- Two of these close round the end of a corrugated conduit and the wires inside it, so that neither can be pulled out or twisted.
- Datum: the housing's floor, on which the pair bears when the conduit is pulled. Distances run inward from it.
- Housing: 38.6 mm square inside. One wall without a screw hole steps in by 3.3 mm toward a corner, by a 45° slope that starts 7.6 mm from the wall's middle. The floor has a 37.2 mm round opening. Opposite walls, 3.7 mm thick, each have a countersunk hole for a 4 × 10 mm screw, 8 mm from the floor.
- Conduit: ribs 34.5 mm across and 1.2 mm wide, grooves 30.5 mm, pitch 2.8 mm.
- Wires: nine insulated wires in a bundle 22 mm across, at 400 V. No screw may reach them.
- Load on the pair: 200 N pull.
- 40,000 a year.

I make both halves the same, so one moulding in PA6-GF30 does for all. Turned over, the clearance hole in one ear meets the 2.5 mm pilot in the other's boss, and two small screws pull the pair together.

A tooth reaches 1.6 mm into the conduit's groove. In shear it sees about 200 / (π × 34.1 × 0.95) = 2 N/mm². The last rib sits in a 34.1 mm seat and is squeezed by 0.4 mm. Further in, a 20.6 mm bore squeezes the 22 mm bundle, with a lead at each edge to spare the insulation.

A 2 mm plate, 38.4 mm square on the pair, bears on the floor and can't turn in the housing. With 0.5° of draft it touches first where the halves meet. Its far edges stand 19.2 × tan 0.5° = 0.17 mm off, so the corners share the pull only once the plastic gives.

The wall screw enters a post whose pilot hole is 7 mm deep and blind, which leaves 1.9 mm of plastic before the wires. That limits the thread to 6.3 mm. The mould parts at the face where the halves meet, so one core forms the whole bore.

The model, in CadQuery:

```python
"""Conduit retainer. Half of the clamp. Its square plate bears on the housing's floor and keeps conduit and wires from turning.

The floor is at x = FLOOR_X = 143.5, and x runs outward through it, along the conduit. The halves meet at z = 0."""

from math import radians, tan
import cadquery as cq

DRAFT, ROOT_R = 0.5, 0.4  # of all mouldings
CASING_L = 130
BOSS_PILOT_D = 2.5
SCREW_CLEAR = 3.2
BODY = 44.2
BODY_L = 11.5
FLANGE_T = 4
LOCK_X = 135.5
ROOM, NOTCH_Y, NOTCH_Z = 38.6, 18.8, 8.8  # the housing's inside width, and the step in its wall as measured at the size BODY
FLANGE_X = CASING_L + BODY_L
FLOOR_X = FLANGE_X + FLANGE_T / 2
GRIP_D, GRIP_L, GRIP_LEAD, RIB_SEAT_D, TOOTH_T, TOOTH_D = 20.6, 9.4, 1, 34.1, 0.95, 31.3
RETAINER_WALL, RETAINER_PLAY, LOCK_PILOT_D, LOCK_PILOT_L = 2, 0.1, 3.4, 7
CLAMP_X, CLAMP_Y, CLAMP_EAR_T, CLAMP_BOSS_H = 134.8, 15.2, 3, 7.4
CORRUGATION = 2.8
CREST = 1.2
TOOTH_X = FLOOR_X - TOOTH_T / 2


def spigot_section(size, radius):
    """The housing's notched square, with all its faces moved in until it is that size."""
    half, inset = size / 2, (BODY - size) / 2
    side, knee = NOTCH_Y - inset, NOTCH_Z - inset * tan(radians(45 / 2))
    points = [(-half, -half), (half, -half), (half, knee), (side, knee + half - side), (side, half), (-half, half)]
    return cq.Sketch().polygon(points + points[:1]).vertices().fillet(radius)


def retainer_bore():
    """Place and radius along the axis: the grip on the wires, the seat of the conduit's last rib, and the tooth in its groove."""
    start, end, grip = LOCK_X - GRIP_L / 2, TOOTH_X - CORRUGATION, GRIP_D / 2
    return [(start, grip + GRIP_LEAD), (start + GRIP_LEAD, grip), (end - ROOT_R - GRIP_LEAD, grip), (end - ROOT_R, grip + GRIP_LEAD), (end, RIB_SEAT_D / 2),
            (TOOTH_X - (CORRUGATION - CREST) / 2, RIB_SEAT_D / 2), (FLOOR_X - TOOTH_T, TOOTH_D / 2), (FLOOR_X, TOOTH_D / 2), (FLOOR_X, 0), (start, 0)]


half, start = ROOM / 2 - RETAINER_PLAY, LOCK_X - GRIP_L / 2
wall = TOOTH_X - CORRUGATION - RETAINER_WALL

plate = cq.Workplane("XY", origin=(FLOOR_X - RETAINER_WALL / 2, 0, 0)).rect(RETAINER_WALL, 2 * half).extrude(half, taper=DRAFT)
spigot = cq.Workplane("YZ", origin=(FLOOR_X, 0, 0)).placeSketch(spigot_section(2 * half, 2 * ROOT_R)).extrude(-RETAINER_WALL)
retainer = plate.intersect(spigot)

hub, rim = GRIP_D / 2 + RETAINER_WALL, RIB_SEAT_D / 2 + RETAINER_WALL
shell = (
    cq.Workplane("XY")
    .polyline([(start, 0), (FLOOR_X - TOOTH_T, 0), (FLOOR_X - TOOTH_T, rim), (wall, rim), (wall - ROOT_R, hub), (start + ROOT_R, hub)])
    .close()
    .revolve(180, (0, 0, 0), (1, 0, 0))
)
retainer = retainer.union(shell)

for y, width, height in ((0, ROOM - 1, CLAMP_EAR_T), ((ROOM - 1 - GRIP_L) / 2, GRIP_L, CLAMP_BOSS_H), (0, GRIP_L, half)):  # ears, boss and post
    section = cq.Sketch().rect(GRIP_L, width).vertices().fillet(RETAINER_WALL)
    retainer = retainer.union(cq.Workplane("XY", origin=(LOCK_X, y, 0)).placeSketch(section).extrude(height, taper=DRAFT))

bore = cq.Workplane("XY").polyline(retainer_bore()).close().revolve(360, (0, 0, 0), (1, 0, 0))
retainer = retainer.cut(bore)

for y, size in ((-CLAMP_Y, SCREW_CLEAR), (CLAMP_Y, BOSS_PILOT_D)):
    retainer = retainer.cut(cq.Workplane("XY", origin=(CLAMP_X, y, 0)).circle(size / 2).extrude(half, both=True))

# blind, so that the outside screw is insulated from the wires
retainer = retainer.cut(cq.Workplane("XY", origin=(LOCK_X, 0, half)).circle(LOCK_PILOT_D / 2).extrude(-LOCK_PILOT_L))

result = retainer
```
